The battery of a small multicopter plugs in from below, through a 43 × 20 mm opening in the body's plastic floor. This part closes the opening and holds the socket; 2,000 are needed a year. With the opening's centre as datum, the socket's body is 31 × 15 mm, with two M2.5 threads 18.3 mm to each side. Bosses for 2.9 mm tapping screws lie at ±12 mm across and ±19 mm along, and a floor drain at 19 mm along the centreline must stay open. A sponge gasket, 50 × 27 mm, surrounds the opening. Every flight ends with a pull on the plug, taken as 100 N.

The plug's pull decides this part. It acts midway between two screw rows 38 mm apart, so the plate bends with 100 × 38 / 4 = 950 N mm. The socket's cut-out and its two screw holes leave about 19 mm of the width. In 1.5 mm sheet that gives roughly 130 MPa, below the yield of 5052-H32, about 190.

A flat laser-cut plate needs no tool, and a change of connector is only a new cutting file. It is tumbled and anodised black.

The outline is 56 × 48 mm with 5 mm corners, which covers the gasket and leaves metal round the screws. The cut-out is 0.4 mm larger than the socket in both directions. A 3.2 mm hole continues the floor's drain, so the plate does not dam it.

The part in build123d (millimetres):

```python
"""Floor hatch."""

from build123d import *

DUCT_DRAIN_Y = 124
HATCH_Y, HATCH_W, HATCH_L, HATCH_T = 105, 56, 48, 1.5
HATCH_SCREWS = [(x, y) for x in (-12, 12) for y in (-19, 19)]
INLET_SIZE = (31, 15)
INLET_SCREW_X = 18.3
SIDES = (1, -1)

with BuildPart() as hatch:
    with BuildSketch():
        RectangleRounded(HATCH_W, HATCH_L, 5)
        with Locations(*HATCH_SCREWS, (0, DUCT_DRAIN_Y - HATCH_Y)):
            Circle(1.6, mode=Mode.SUBTRACT)
        RectangleRounded(INLET_SIZE[0] + 0.4, INLET_SIZE[1] + 0.4, 2, mode=Mode.SUBTRACT)  # cut-out of a QS8 panel socket
        with Locations(*[(side * INLET_SCREW_X, 0) for side in SIDES]):
            Circle(1.35, mode=Mode.SUBTRACT)
    extrude(amount=HATCH_T)

result = hatch.part
```
